- This part turns the line of a robot arm through 90°, from the elbow joint's output into the forearm tube.
- Datum: the point where the two axes cross.
- Elbow joint: spigot Ø108, 12 long, shoulder 59 from the datum. Its last 4.6 is a Ø107 nose with an O-ring. 32 radial M3 threads 4.5 from the shoulder. A 3 mm pin, 2.5 from the shoulder, stands out 3 on the forearm's side. An 8 wide elastic band of Ø119 covers the screws.
- Forearm: spigot Ø79, 15 long, shoulder 77.5 from the datum, nose Ø78. 24 radial M3 threads 6.75 from the shoulder. A 3 mm pin, 2.5 from the shoulder, stands out 1.5 on the elbow joint's side. A 5.5 wide ring of Ø90 covers the screws.
- Elbow torque 136 N m lasting, 204 N m at peaks; forearm twist 46 N m.
- Three wires of up to 3.5 mm turn the corner inside.
- IP54. Yearly need: 500.

A closed hollow corner with two round mouths can't be turned, and milling it from solid would be slow. I cast it in A356 in a metal die, with a sand core for the inside and a slide for the dished end. The core leaves a wall of about 4.5 mm round the closed end and an open corner for the wires.

Both mouths are then bored. Each has a seat for the spigot, a 30° cone and a bore 1 mm smaller in diameter in which the O-ring seals. The cone presses the O-ring in gradually.

The screw holes are countersunk for small heads, which lie 0.05 mm under the surface so that band and ring can cover them. The collar is stepped down to Ø116 under the band, and the socket to Ø87.6 under its ring, so both covers finish nearly flush. One notch in each mouth takes the pin. The forearm side blends into the barrel with a wide flare.

The model, in build123d:

```python
"""Elbow piece."""

import math
from dataclasses import dataclass, replace
from functools import cache
from build123d import *

ELBOW_OFFSET = 127
SEAM_SLANT = 25
RUNNING_GAP = 0.5
BAND_THICKNESS = 1.5
RING_THICKNESS, RING_LAND = 1.2, 4
LEAD_IN = 0.5
STOCK = 1  # left on cast faces that are machined
LIP_HEIGHT, LIP_WIDTH = 2, 1.5  # of the output flange
SLIDE_RING_WIDTH = 2
PIN = 3
PIN_DROP = 2.5
KEYWAY_DEPTH = 2.8
SEAL_NOSE = 4.6
SEAL_STEP = 0.5
SEAL_CONE = 30
SEAL_WIDTH = 4
TRACK_STEP = 0.1
TUBE_COLLAR = 1
WASHER_GAP = 1.2
BEARING_LIP = 1.5
TIP_GAP = 1
CARRIER_POCKET, CARRIER_WEB = 8, 5
ENCODER_RING, ENCODER_GAP, READER = 4, 0.5, 3
STANDOFF = 12
BOARD = 1.6
PAD_ROOM = 1.2
BUS_CABLE = 3.5
SIGNAL_WIRE = 2
BEND = 3  # diameters
FINE_CLEARANCE = {3: 3.2, 4: 4.3}
SMALL_HEAD, SINK = {3: 5, 4: 7}, 0.05  # small-head countersunk screws, and how far they lie under the collar's face


@dataclass(frozen=True)
class Bearing:
    name: str
    d: float
    D: float
    width: float
    grams: float

    @property
    def split(self):
        return (self.d + 0.32 * (self.D - self.d)) / 2


@dataclass(frozen=True)
class Screws:
    size: float
    length: float
    count: int
    circle: float = 0  # radius

    @property
    def angles(self):
        return [(k + 0.5) * 360 / self.count for k in range(self.count)]


@dataclass(frozen=True)
class Plug:
    """A keyed plug, mated with its header.."""

    name: str
    what: str
    finish: str
    grams: float
    width: float
    depth: float  # along the board's radius
    height: float
    poles: int = 0  # of those whose pins are drilled for
    pitch: float = 0
    plus: int = 0  # of a shaft plug: its 48 V pole lies toward +y or -y of the joint

    pins = property(lambda p: [(k - (p.poles - 1) / 2) * p.pitch for k in range(p.poles)])


@dataclass(frozen=True)
class Rear:
    """What stands behind the motor, in radii."""

    name: str
    bearing: Bearing
    support: Bearing
    rotor_seat: float
    hub: float
    hub_flats: float
    ring_seat: float
    brake: float
    brake_height: float
    brake_name: str
    brake_torque: float  # through the gear, it stays under the reducer's momentary limit
    bolts: Screws
    pocket: float
    ring: float
    reader_screws: float
    posts: float
    plugs: float
    power_plug: Plug
    shaft_plug: Plug
    motor_plug: Plug
    tube: float
    tube_collar: float  # seats on the flange
    tube_seat_length: float
    tube_bore: float
    sleeve: float
    bundle: float  # across the harness, as a P-clip grips it

    carrier = property(lambda r: r.brake + 2)
    web = property(lambda r: r.brake_height + CARRIER_POCKET)
    deck = property(lambda r: r.web + CARRIER_WEB)
    shaft_end = property(lambda r: r.brake_height + ENCODER_GAP + ENCODER_RING)
    output_ring = property(lambda r: r.deck + READER + ENCODER_GAP)
    tube_end = property(lambda r: r.output_ring + ENCODER_RING + 1)
    power_board = property(lambda r: r.deck + STANDOFF)
    heat_boss = property(lambda r: r.power_board - PAD_ROOM)
    control_board = property(lambda r: r.power_board + BOARD + STANDOFF)
    power_radius = property(lambda r: r.plugs + 3.5)
    control_radius = property(lambda r: r.plugs + 1.5)
    signal_mouth = property(lambda r: r.plugs - BEND * SIGNAL_WIRE - 2)
    bus_mouth = property(lambda r: r.plugs - BEND * BUS_CABLE - 0.5)


@dataclass(frozen=True)
class Cap:
    rows: tuple  # height, half width, squareness
    top: float
    edge: float
    dish: float
    dish_depth: float
    pillar: float = 0
    dish_squareness: float = 2.22

    floor = property(lambda c: c.top - c.dish_depth)
    dish_floor = property(lambda c: c.dish - 0.8 * c.dish_depth)


@dataclass(frozen=True)
class Joint:
    """One size of joint. Radii, and heights along its axis."""

    name: str
    radius: float
    face: float
    port: float
    blend: float
    seam: float
    cap: Cap
    band: float
    # the inside
    wall: float
    spigot: float
    spigot_length: float
    collar_screws: Screws
    gear: int
    ratio: int
    bore: float
    reducer_height: float
    race: float
    spline: float
    spline_width: float
    flexspline: float
    main_screws: Screws
    output_screws: Screws
    cam_screws: Screws
    cord: float
    spline_o_ring: float  # bore, across
    brim_o_ring: float
    nose: float
    nose_lead: float  # off the tip, as DIN 3760 asks of a shaft that enters a seal lip first
    nose_seal: float
    well: float  # in the flange, for that tip
    shaft_bore: float
    front: Bearing
    washer: float  # thickness; it only takes up the bearings' play, and the rear bearing takes the wave generator's thrust
    washer_height: float  # free
    front_seal: float
    plate: float
    case_flange: float
    case: float
    ledge: float
    ledge_height: float
    stator: float
    air_gap: float
    stack: float
    winding: float
    watts: int
    phase_wire: float
    lead_slot: float  # width
    rear: Rear
    rated: float  # the reducer's limit for the average torque
    peak: float  # its limit for repeated peaks

    collar = property(lambda s: s.radius - BAND_THICKNESS)
    screw_drop = property(lambda s: 1.5 * s.collar_screws.size)
    collar_end = property(lambda s: s.face - RUNNING_GAP)
    mouth = property(lambda s: s.spigot + LIP_WIDTH + SLIDE_RING_WIDTH)
    flange_top = property(lambda s: s.collar_end + LIP_HEIGHT)
    flange_face = property(lambda s: s.collar_end - s.spigot_length)
    bearing_face = property(lambda s: s.flange_top + 0.5 + s.main_screws.size)
    spline_face = property(lambda s: s.bearing_face - 1 - s.spline_width)
    seal_floor = property(lambda s: s.spline_face - 1 - SEAL_WIDTH)
    well_floor = property(lambda s: s.seal_floor - s.well)
    hub_face = property(lambda s: s.well_floor - s.rear.tube_seat_length)
    tip = property(lambda s: s.well_floor + TUBE_COLLAR * (s.rear.tube_collar > s.shaft_bore) + TIP_GAP)
    track = property(lambda s: s.front.d / 2 - TRACK_STEP)
    cam_seat = property(lambda s: s.bearing_face - 1)
    cam_web = property(lambda s: s.cam_screws.length - 2 * s.cam_screws.size)
    brim = property(lambda s: s.bearing_face + s.reducer_height)
    plate_top = property(lambda s: s.brim + s.plate)
    washer_seat = property(lambda s: s.plate_top - s.front.width - WASHER_GAP)
    plate_nose = property(lambda s: s.washer_seat - 1.5 - SEAL_WIDTH)
    shoulder = property(lambda s: s.plate_top + s.case_flange)
    ledge_top = property(lambda s: s.shoulder + s.ledge_height)
    stack_start = property(lambda s: s.plate_top + 1 + s.winding)
    stack_end = property(lambda s: s.stack_start + s.stack)
    case_floor = property(lambda s: s.stack_end + s.winding + 1.5)
    bearing_seat = property(lambda s: s.case_floor + BEARING_LIP)
    brake_seat = property(lambda s: s.bearing_seat + s.rear.bearing.width)
    clip_height = property(lambda s: (s.case_floor + s.brake_seat) / 2)
    lead_exit = property(lambda s: min(s.rear.plugs, s.stator - 4.5))
    lead_floor = property(lambda s: s.case_floor - 0.5)
    pillar_foot = property(lambda s: s.brake_seat + s.rear.control_board + BOARD)
    seam_plane = property(lambda s: Plane(origin=(0, 0, s.seam)).rotated((0, -SEAM_SLANT, 0)))


@dataclass(frozen=True)
class Socket:
    """Takes a tube's spigot, with a pin and an O-ring. The spigot is bonded, and clamped by countersunk screws under a thin ring."""

    radius: float
    spigot: float
    spigot_length: float
    ring: float
    collar_screws: Screws

    length = property(lambda k: k.ring + RING_LAND)
    screw_drop = property(lambda k: RING_LAND + k.ring / 2)
    collar = property(lambda k: k.radius - RING_THICKNESS)


YELLOW_PLUG = "#e0b010 plastic"
BLACK_PLUG = "black plastic"
ARM_POWER_PLUG = Plug("Arm power plug", "Mega-Fit latched plug and header, single row, 2 poles, 26 A", BLACK_PLUG, 5, 12.5, 8.6, 24, 2, 5.7)
ARM_SHAFT_PLUG = Plug("Arm shaft power plug", "Mega-Fit latched plug and side-entry header, single row, 2 poles, 26 A", BLACK_PLUG, 6, 12.5, 33, 10.5, 2, 5.7, plus=1)
ARM_MOTOR_PLUG = Plug("Arm motor plug", "Mega-Fit latched plug and header, single row, 3 poles, 26 A", BLACK_PLUG, 7, 18.2, 8.6, 24, 3, 5.7)
POWER_PLUG = Plug("Power plug", "XT30U keyed plug and header, 2 poles, 15 A", YELLOW_PLUG, 2, 10.2, 5.2, 16, 2, 5)
SHAFT_PLUG = Plug("Shaft power plug", "XT30PW keyed plug and side-entry header, 2 poles, 15 A", YELLOW_PLUG, 2.5, 10.2, 25, 5.2, 2, 5, plus=-1)
MOTOR_PLUG = Plug("Motor plug", "MR30 keyed plug and header, 3 poles, 15 A", YELLOW_PLUG, 3, 12, 5.2, 14, 3, 3.5)
ARM_REAR = Rear("Arm", Bearing("6807", 35, 47, 7, 28), Bearing("6704", 20, 27, 4, 6), rotor_seat=19.25, hub=17, hub_flats=31, ring_seat=15,
                brake=40, brake_height=16, brake_name="Arm", brake_torque=5, bolts=Screws(4, 35, 3, 35.5), pocket=31, ring=24, reader_screws=27.5, posts=34,
                plugs=47, power_plug=ARM_POWER_PLUG, shaft_plug=ARM_SHAFT_PLUG, motor_plug=ARM_MOTOR_PLUG,
                tube=11, tube_collar=11, tube_seat_length=7, tube_bore=8.5, sleeve=8, bundle=7)
ELBOW_REAR = replace(ARM_REAR, brake_name="Elbow", brake_torque=2.5)  # the same brake with lighter springs
WRIST_REAR = Rear("Wrist", Bearing("6805", 25, 37, 7, 22), Bearing("6702", 15, 21, 4, 4), rotor_seat=14, hub=12, hub_flats=22, ring_seat=10.5,
                  brake=30, brake_height=12, brake_name="Wrist", brake_torque=0.8, bolts=Screws(3, 30, 3, 26), pocket=22, ring=16, reader_screws=19, posts=25,
                  plugs=35.5, power_plug=POWER_PLUG, shaft_plug=SHAFT_PLUG, motor_plug=MOTOR_PLUG,
                  tube=8, tube_collar=9, tube_seat_length=6, tube_bore=6.5, sleeve=6.25, bundle=6)
ELBOW = Joint("Elbow", radius=59.5, face=-67.5, port=69.5, blend=4, seam=42, band=8,
              cap=Cap(((-67.5, 59.5, 2), (-10, 61.5, 2), (35, 59.7, 2.05), (79, 54.5, 2.22)), top=83, edge=7, dish=42, dish_depth=3, pillar=6),
              wall=4.5, spigot=54, spigot_length=12, collar_screws=Screws(3, 10, 32),
              gear=25, ratio=100, bore=55, reducer_height=25, race=44, spline=42.5, spline_width=10, flexspline=32,
              main_screws=Screws(4, 40, 12, 51), output_screws=Screws(4, 25, 16, 38.5), cam_screws=Screws(3, 12, 6, 17.2),
              cord=1, spline_o_ring=68, brim_o_ring=93, nose=14, nose_lead=1.25, nose_seal=17.5, well=2,
              shaft_bore=11.75, front=Bearing("6808", 40, 52, 7, 32), washer=0.5, washer_height=1.8, front_seal=23.5,
              plate=4, case_flange=4, case=44, ledge=46.5, ledge_height=9, stator=40, air_gap=25, stack=24, winding=5, watts=600, phase_wire=2.8,
              lead_slot=10, rear=ELBOW_REAR, rated=140, peak=204)
WRIST = Joint("Wrist", radius=45, face=-58.5, port=58, blend=9, seam=40.5, band=8,
              cap=Cap(((-58.5, 45, 2), (-5, 46.3, 2), (40, 45.4, 2.05), (87, 42.5, 2.22)), top=89.5, edge=3, dish=31, dish_depth=2, pillar=15),
              wall=4, spigot=39.5, spigot_length=12, collar_screws=Screws(3, 8, 24),
              gear=17, ratio=100, bore=40, reducer_height=23.5, race=31.5, spline=30, spline_width=7, flexspline=22,
              main_screws=Screws(3, 35, 12, 37), output_screws=Screws(3, 25, 16, 27), cam_screws=Screws(2.5, 8, 4, 12.5),
              cord=0.8, spline_o_ring=47, brim_o_ring=67, nose=10, nose_lead=1, nose_seal=13, well=2.5,
              shaft_bore=8.5, front=Bearing("6706", 30, 37, 4, 8), washer=0.4, washer_height=1.7, front_seal=18.5,
              plate=3, case_flange=3, case=32, ledge=33.5, ledge_height=7.5, stator=29, air_gap=18.5, stack=20, winding=5, watts=250, phase_wire=2,
              lead_slot=8, rear=WRIST_REAR, rated=48, peak=70)
SOCKET_SCREWS, SOCKET_RING = Screws(3, 10, 24), 5.5  # the screws lie under the ring
FORE_SOCKET = Socket(WRIST.radius, WRIST.spigot, spigot_length=15, ring=SOCKET_RING, collar_screws=SOCKET_SCREWS)
ELBOW_PORT, ELBOW_BLEND, ELBOW_WRAP = 68, 5, 64
FOREARM_START = ELBOW_PORT + FORE_SOCKET.length
ELBOW_MOUTH = -ELBOW_OFFSET - ELBOW.collar_end
ELBOW_SHAPE = Cap(((ELBOW_MOUTH + ELBOW.band, ELBOW.radius, 2), (0, 60, 2.12), (54, 55, 2.5)), top=63, edge=7, dish=38.5, dish_depth=7, dish_squareness=2.9)


def polar(radius, angle, z=0.0):
    return Vector(radius * math.cos(math.radians(angle)), radius * math.sin(math.radians(angle)), z)


def radial(radius, angle, z):
    """A place on a cylinder, with z pointing outward and y along the cylinder's axis."""
    return Location(Plane(polar(radius, angle, z), x_dir=polar(1, angle + 90), z_dir=polar(1, angle)))


def corners(profile):
    """The points of a half section (r, z); a third number is a chamfer at that corner."""
    out = []
    for before, (r, z, *chamfer), after in zip([profile[-1], *profile], profile, [*profile[1:], profile[0]]):
        for other in (before, after) if chamfer else ():
            share = chamfer[0] / math.dist((r, z), other[:2])
            out.append((r + (other[0] - r) * share, z + (other[1] - z) * share))
        out += [] if chamfer else [(r, z)]
    return out


def half_section(profile):
    return Face(Wire.make_polygon([(r, 0, z) for r, z in corners(profile)]))


def turned(profile):
    return Solid.revolve(half_section(profile), 360, Axis.Z)


def ring_profile(inner, outer, z0, z1, *chamfer):
    inside = chamfer if inner else ()
    return [(inner, z0, *inside), (outer, z0, *chamfer), (outer, z1, *chamfer), (inner, z1, *inside)]


def rod(radius, z0, z1):
    return turned(ring_profile(0, radius, z0, z1))


def sunk_hole(d, across, depth):
    """A hole through a curved wall, with a 90 degree countersink."""
    return turned([(0, 0.05), (across / 2 + 0.05, 0.05), (d / 2, (d - across) / 2), (d / 2, -depth), (0, -depth)])


OUTLINE_ANGLES = range(135, 495, 15)


def squircle(half_width, squareness, angle):
    a = math.radians(angle)
    return half_width / (abs(math.cos(a)) ** squareness + abs(math.sin(a)) ** squareness) ** (1 / squareness)


def closed_curve(points):
    return Wire([Edge.make_spline(points, periodic=True, parameters=list(range(len(points) + 1)))])


def outline(z, half_width, squareness):
    return closed_curve([polar(squircle(half_width, squareness, a), a, z) for a in OUTLINE_ANGLES])


def between(rows, z):
    """The row at z, on the smooth curve through the given rows."""
    weights = [math.prod((z - b[0]) / (a[0] - b[0]) for b in rows if b is not a) for a in rows]
    return [sum(w * row[i] for w, row in zip(weights, rows)) for i in range(len(rows[0]))]


def on_barrel(rows, angle, z, inset=0.0):
    _, half_width, squareness = between(rows, z)
    return polar(squircle(half_width - inset, max(squareness, 2), angle), angle, z)


def barrel(rows, z0, z1, inset=0.0):
    """Round at the elbow joint's output, bellied, and a little square toward the closed end."""
    return Solid.make_loft([closed_curve([on_barrel(rows, a, z0 + (z1 - z0) * k / 6, inset) for a in OUTLINE_ANGLES]) for k in range(7)])


def side_port(rows, radius, length, blend, wrap):
    """A trumpet along x, from a circle at its end to a saddle that lies tangent on the barrel."""
    arcs = []
    for turn in map(math.radians, OUTLINE_ANGLES):
        angle, z = wrap * math.sin(turn), (radius + blend) * math.cos(turn)
        foot = on_barrel(rows, angle, z, 0.1)
        normal = (on_barrel(rows, angle + 1, z) - on_barrel(rows, angle - 1, z)).cross(on_barrel(rows, angle, z + 1) - on_barrel(rows, angle, z - 1))
        rim = Vector(0, foot.Y, foot.Z).normalized() * radius
        arcs.append((rim + Vector(length, 0, 0), rim + Vector((foot - rim).dot(normal) / normal.X, 0, 0), foot))
    sections = [closed_curve([a * (1 - t) ** 2 + b * 2 * t * (1 - t) + c * t * t for a, b, c in arcs]) for t in (0, 0.2, 0.4, 0.6, 0.8, 1)]
    root = closed_curve([Vector(0, foot.Y, foot.Z) / 2 for _, _, foot in arcs])
    return Solid(Shell([*Shell.make_loft(sections).faces(), *Shell.make_loft([sections[-1], root]).faces(), Face(sections[0]), Face(root)])).fix()


def crowned(cap, z0, inset=0.0):
    """A barrel from z0 up, closed by a rounded edge."""
    z, half_width, squareness = cap.rows[-1]
    z, top = z - 0.6 * inset, cap.top - inset
    edge = [closed_curve([on_barrel(cap.rows, a, z, inset) for a in OUTLINE_ANGLES]),
            outline(z + 0.65 * (top - z), half_width - 0.8 * inset - 0.38 * cap.edge, squareness),
            outline(top, half_width - 0.5 * inset - cap.edge, squareness)]
    sides = barrel(cap.rows, z0, z, inset).faces().sort_by(Axis.Z)[:-1]
    return Solid(Shell([*sides, *Shell.make_loft(edge).faces(), Face(edge[-1])])).fix()


def dish(cap, grown=0.0):
    squareness = cap.dish_squareness
    return Solid.make_loft([outline(cap.floor - grown, cap.dish_floor + 0.5 * grown, squareness), outline(cap.top + 1, cap.dish + 0.8 + 1.3 * grown, squareness)], ruled=True)


def port_place(x):
    """The end of a side port: z points out of it, and x toward its clocking notch."""
    return Location(Plane((x, 0, 0), x_dir=(0, 0, -1), z_dir=(1, 0, 0)))


def bore_depth(fit):
    return fit.spigot_length + 1


def seal_bore(fit):
    return fit.spigot - SEAL_STEP


def mouth_steps(fit):
    """From a bore's mouth to its floor: the spigot's seat, the O-ring's lead-in, and the bore in which it seals."""
    land, cone = fit.spigot_length - SEAL_NOSE, SEAL_STEP / math.tan(math.radians(SEAL_CONE))
    return [(fit.spigot + LEAD_IN, 0), (fit.spigot, -LEAD_IN), (fit.spigot, -land), (seal_bore(fit), -land - cone), (seal_bore(fit), -bore_depth(fit))]


def mouth_cutter(fit):
    return turned([(0, 1), (fit.spigot + LEAD_IN + 1, 1), *mouth_steps(fit)[1:], (0, -bore_depth(fit))])


NOTCH_WIDTH, NOTCH_DEPTH = PIN + 0.05, PIN_DROP + PIN / 2 + 0.5


def notch_cutter(fit, depth):
    return Solid.make_box(depth + 2, NOTCH_WIDTH, 10, Plane((fit.spigot - 2, -NOTCH_WIDTH / 2, -NOTCH_DEPTH)))


def countersink(fit):
    return SMALL_HEAD[fit.collar_screws.size] + 2 * SINK


def collar_cutters(fit):
    screw = fit.collar_screws
    hole = sunk_hole(FINE_CLEARANCE[screw.size], countersink(fit), fit.collar - fit.spigot + 1)
    return [mouth_cutter(fit), notch_cutter(fit, KEYWAY_DEPTH if isinstance(fit, Socket) else 8), *(hole.moved(radial(fit.collar, a, -fit.screw_drop)) for a in screw.angles)]


def collar_nose(fit):
    if isinstance(fit, Socket):
        return turned([(0, -fit.length), (fit.collar, -fit.length), (fit.collar, -RING_LAND), (fit.radius, -RING_LAND), (fit.radius, 0), (0, 0)])
    return rod(fit.collar, -fit.band, 0)


ELBOW_COLLAR = Pos(0, 0, ELBOW_MOUTH) * Rot(180, 0, 0)


@cache
def elbow_skin():
    rows = ELBOW_SHAPE.rows
    return crowned(ELBOW_SHAPE, rows[0][0]).fuse(side_port(rows, FORE_SOCKET.radius, ELBOW_PORT, ELBOW_BLEND, ELBOW_WRAP))


@cache
def elbow_room(past=10):
    neck = ELBOW_MOUTH + bore_depth(ELBOW) + 2
    room = crowned(ELBOW_SHAPE, neck, ELBOW.wall).cut(dish(ELBOW_SHAPE, ELBOW.wall))
    return room.fuse(rod(seal_bore(ELBOW) - STOCK, ELBOW_MOUTH - past, neck + 1), rod(seal_bore(FORE_SOCKET) - STOCK, -FOREARM_START, past).moved(port_place(FOREARM_START)))


@cache
def make_elbow_piece():
    with BuildPart() as elbow:
        add(elbow_skin())
        add(dish(ELBOW_SHAPE), mode=Mode.SUBTRACT)
        add([collar_nose(ELBOW).moved(ELBOW_COLLAR), collar_nose(FORE_SOCKET).moved(port_place(FOREARM_START))])
        add(elbow_room(), mode=Mode.SUBTRACT)
        add([c.moved(ELBOW_COLLAR) for c in collar_cutters(ELBOW)], mode=Mode.SUBTRACT)
        add([c.moved(port_place(FOREARM_START)) for c in collar_cutters(FORE_SOCKET)], mode=Mode.SUBTRACT)
    return elbow.part


result = make_elbow_piece()
```
